Inside a telescopic antenna rod, two equal springs sit opposite each other between a brass slider and the tube it runs in, to hold any length by friction and to carry the signal across. The slider, 6.0 mm thick, has a groove 5.1 mm in diameter and 16.2 mm long; a 1.6 mm cross hole is centred 0.4 mm below the groove's lower shoulder, and the tube's bore is 6.2 mm, give or take 0.1 mm. The pair should slide under 1 to 10 N and must enter the tube upper end first, past a 0.15 mm countersink; 120,000 springs are needed a year.

A spring that also conducts suggests phosphor bronze, stamped and bent from 0.15 mm strip.

The leaf is 16 mm long, so the groove's shoulders drive it with 0.2 mm of play. A 1 mm wide spine rests on the groove, and two curved wings reach round towards the tube. Free, their edges lie about 3.21 mm from the centre, against a bore radius of 3.10 mm, so the tube bends them in by 0.11 mm. A bore 0.1 mm off size changes that by only 0.05 mm. I estimate a sliding force of 2.0 to 6.6 N for the pair, still to be tested.

The upper corners are cut to ramps 3 mm long and 0.7 mm wide, which let the wings ride into the tube. At the lower end a small hook bends into the cross hole and keeps the leaf from turning round the groove.

The part in CadQuery (millimetres):

```python
"""Large leaf."""

import math

import cadquery as cq

LEAF_L = 16
LEAF_SPINE = 1
LEAF_ANGLE = 55
LEAF_LIP = 0.8
RAMP_L, RAMP_W = 3, 0.7
HOOK_NECK = 0.3
HOOK_R = 0.5
HOOK_L = 0.5
LARGE_LEAF = (5.1, 2.42, 0.15)  # diameter of its groove, inner radius of its wings, thickness


def leaf(groove, radius, t):
    """Its spine lies on the groove and hooks into the cross hole; its wings are drawn free, and the tube rides up their ramps and bends them in by about 0.1."""
    c, s = math.cos(math.radians(LEAF_ANGLE)), math.sin(math.radians(LEAF_ANGLE))

    def wing_end(r, lip=0):
        return (groove / 2 - radius + r * c - lip * s, LEAF_SPINE / 2 + r * s + lip * c)

    wing = (
        cq.Workplane("XY")
        .moveTo(groove / 2, 0)
        .lineTo(groove / 2, LEAF_SPINE / 2)
        .tangentArcPoint(wing_end(radius), relative=False)
        .lineTo(*wing_end(radius, LEAF_LIP))
        .lineTo(*wing_end(radius + t, LEAF_LIP))
        .lineTo(*wing_end(radius + t))
        .tangentArcPoint((groove / 2 + t, LEAF_SPINE / 2), relative=False)
        .lineTo(groove / 2 + t, 0)
        .close()
        .extrude(LEAF_L)
    )
    tip = cq.Plane(origin=(*wing_end(radius, LEAF_LIP), LEAF_L), xDir=(-s, c, 0), normal=(c, s, 0))
    ramp = cq.Workplane(tip).polyline([(0, 0), (-RAMP_W, 0), (0, -RAMP_L)]).close().extrude(t)
    hook = (
        cq.Workplane("XZ")
        .moveTo(groove / 2, 0)
        .vLine(-HOOK_NECK)
        .tangentArcPoint((-HOOK_R, -HOOK_R))
        .hLine(-HOOK_L)
        .vLine(-t)
        .hLine(HOOK_L)
        .tangentArcPoint((HOOK_R + t, HOOK_R + t))
        .vLine(HOOK_NECK)
        .close()
        .extrude(LEAF_SPINE / 2, both=True)
    )
    return wing.cut(ramp).mirror("XZ", union=True).union(hook)


result = leaf(*LARGE_LEAF)
```
